A sheet-steel cabinet for a hydraulic power unit, 910 mm wide, needs a bottom that closes a folded shell with outer rear corners of 4 mm radius and meets a front frame 398 mm from the back. The heavy equipment hangs on the back wall, so the bottom carries only a coiled control cable, but three 13 mm hoses leave through it 73 mm from the back edge, at 111, 150 and 189 mm left of the middle, with fittings already crimped on that measure 22 mm across corners, and a cable of 5 to 8 mm leaves in the same row at 285 mm. Dust must stay out round the lines, and 25 are needed a year.

With almost no load on it, the bottom can be a flat sheet of 2 mm DC01 without flanges. It is welded to the shell and the frame, which stiffen its edges. The outline is 910 × 398 mm, and the rear corners are rounded by 4 mm to follow the shell's bends.

The fittings decide the hose holes. At 26 mm each passes a 22 mm hexagon, and a split grommet then fills the hole round the hose. The grommet now chosen does not keep dust out: its 16 mm bore leaves a gap of 1.5 mm all round the 13 mm hose. It must be changed for one with a 13 mm bore, for the same 26 mm hole, before the cabinet is fitted out. With the hoses 39 mm apart, 13 mm of sheet remains between holes. The cable gets a 16.4 mm hole for an M16 gland, which seals and holds it.

Laser cutting makes the outline and all four holes in one pass, with no tooling. The outer edges of the underside, where hands take hold of the cabinet, are broken before welding and painting.

CAD program (build123d, mm):

```python
"""Cabinet floor."""

from build123d import *

EDGE_BREAK, WINDOW_RIM = 0.4, 150  # chamfer on the outlines of plates that a hand meets, and on openings with a rim longer than this
Z = Vector(0, 0, 1)
CABINET_W = 910
CABINET_D = 400
SHEET_T = 2
PANEL_Y = -28
GLAND_HOLE = 16.4
FLOOR_GLAND, GROMMET_HOLE = (-285, -73), 26
STACK_AT = (-150, 150)
STACK_PORTS = (-39, 0, 39)


def outline(points, plane=Plane.XY):
    """A closed outline; a third number rounds that corner."""
    with BuildSketch(plane) as sketch:
        with BuildLine():
            Polyline([p[:2] for p in points], close=True)
        make_face()
        for x, y, radius in (p for p in points if len(p) == 3):
            fillet(sketch.vertices().sort_by_distance((x, y, 0))[0], radius)
    return sketch.sketch


def slab(points, thickness, z=0, mode=Mode.ADD):
    extrude(outline(points, Plane.XY.offset(z)), thickness, dir=Z, mode=mode)


def drill(places, along, d, depth, blind=False):
    """Holes from these places; a blind one ends in the drill's point."""
    tools = [Solid.make_cylinder(d / 2, depth, Plane(p, z_dir=along)) for p in places]
    if blind:
        tools += [Solid.make_cone(d / 2, 0, 0.3 * d, Plane(Vector(p) + along * depth, z_dir=along)) for p in places]
    add(tools, mode=Mode.SUBTRACT)


def break_edges(*sides, size=EDGE_BREAK):
    """Chamfers the outline and the large windows of a plate's faces on these sides."""
    flats = [faces().sort_by(Axis((0, 0, 0), side))[-1] for side in sides]
    chamfer([edge for face in flats for wire in face.wires() if wire.length > WINDOW_RIM for edge in wire.edges()], size)


def cabinet_end():
    half, front = CABINET_W / 2, SHEET_T - CABINET_D
    slab([(-half, front), (half, front), (half, 0, 2 * SHEET_T), (-half, 0, 2 * SHEET_T)], SHEET_T)


def hose_exits(z):
    return [(STACK_AT[0] + x, PANEL_Y - 45, z) for x in STACK_PORTS]


with BuildPart() as piece:
    cabinet_end()
    break_edges(-Z)
    drill(hose_exits(0), Z, GROMMET_HOLE, SHEET_T)
    drill([(*FLOOR_GLAND, 0)], Z, GLAND_HOLE, SHEET_T)

result = piece.part
```
